This plate carries the spray-wand mount, the water valve and the hose of a washing drone. 150 a year are needed. Datum: aircraft centre, x across, nose at −y, in mm.

- It rests on four tube clamps centred at (±75, −124) and (±75, 132). Each has two M3 screws, 12.5 mm to either side in x.
- The hose hangs from an M6 eye bolt at (0, 0) and pulls with 100 N.
- The wand mount is held by two M5 screws at (12.5, −75.5) and (12.5, −28.5). They bring up to 53 N m about the x axis.
- The valve is held by two M5 screws at (−36, −76) and (−36, −40).
- All screw heads and nuts must be reachable with the plate on its tubes.
- Mass matters. Spray comes from all sides.

The wand's moment decides the thickness. Held by clamps 256 mm apart, 53 N m gives reactions of 207 N. At the rear mount screw the plate then bends with 207 × 0.1605 = 33 N m. The section there is 104 mm wide less a 5.5 mm hole. At 4 mm thick its modulus is 263 mm³ and the stress 126 MPa, about half the yield of 6061-T6. At 3 mm it would be 225 MPa, too close to yield.

The plate is laser-cut, since every feature goes straight through, then tumbled and anodised.

Only the ends reach out to the clamps, at 184 mm width. Between them the plate narrows to 104 mm to save mass. A 50 × 62 mm window behind the eye saves more. It leaves two 27 mm strips, which see 207 × 0.083 = 17 N m, or 119 MPa, about as much as the solid part. Outer corners have 4 mm radii and the window 8 mm.

The model, in build123d:

```python
"""Payload plate."""

from build123d import *

SIDES = (1, -1)
CLEAR = {3: 3.4, 4: 4.5, 5: 5.5, 6: 6.6}
PAYLOAD_X = 75
CLAMP_BOLT = 12.5
PLATE_T, PLATE_Y, PLATE_CLAMP_Y = 4, 4, 128
PLATE_HALF = [(92, -146), (92, -110), (66, -110), (52, -92), (52, 92), (66, 110), (92, 110), (92, 146)]
CHEEK_XS = (-15, 40)
BLOCK_YS = (-80, -24)
BLOCK_BOLT_Y = 4.5
BLOCK_X = sum(CHEEK_XS) / 2
VALVE_X = -36
VALVE_Y = -92
VALVE_SCREW_YS = (16, 52)


def both_sides(half):
    """A closed outline from its +x half."""
    return [*half, *((-x, y) for x, y in reversed(half))]


def outline(points, plane=Plane.XY, radius=0):
    with BuildSketch(plane) as sketch:
        with BuildLine():
            Polyline(*points, close=True)
        make_face()
        if radius:
            fillet(sketch.vertices(), radius)
    return sketch.sketch


PLATE_CLAMPS = [(s * PAYLOAD_X, PLATE_Y + t * PLATE_CLAMP_Y) for s in SIDES for t in SIDES]
BLOCK_BOLT_YS, BLOCK_SCREW_YS = ([y + s * t * BLOCK_BOLT_Y for y, t in zip(BLOCK_YS, (-1, 1))] for s in SIDES)

with BuildPart() as plate:
    with BuildSketch():
        add(outline([(x, PLATE_Y + y) for x, y in both_sides(PLATE_HALF)], radius=4))
        with Locations((0, 80)):
            RectangleRounded(50, 62, 8, mode=Mode.SUBTRACT)
        with Locations(*((x + s * CLAMP_BOLT, y) for x, y in PLATE_CLAMPS for s in SIDES)):
            Circle(CLEAR[3] / 2, mode=Mode.SUBTRACT)
        Circle(CLEAR[6] / 2, mode=Mode.SUBTRACT)
        with Locations(*((BLOCK_X, y) for y in BLOCK_SCREW_YS), *((VALVE_X, VALVE_Y + y) for y in VALVE_SCREW_YS)):
            Circle(CLEAR[5] / 2, mode=Mode.SUBTRACT)
    extrude(amount=PLATE_T)

result = plate.part
```
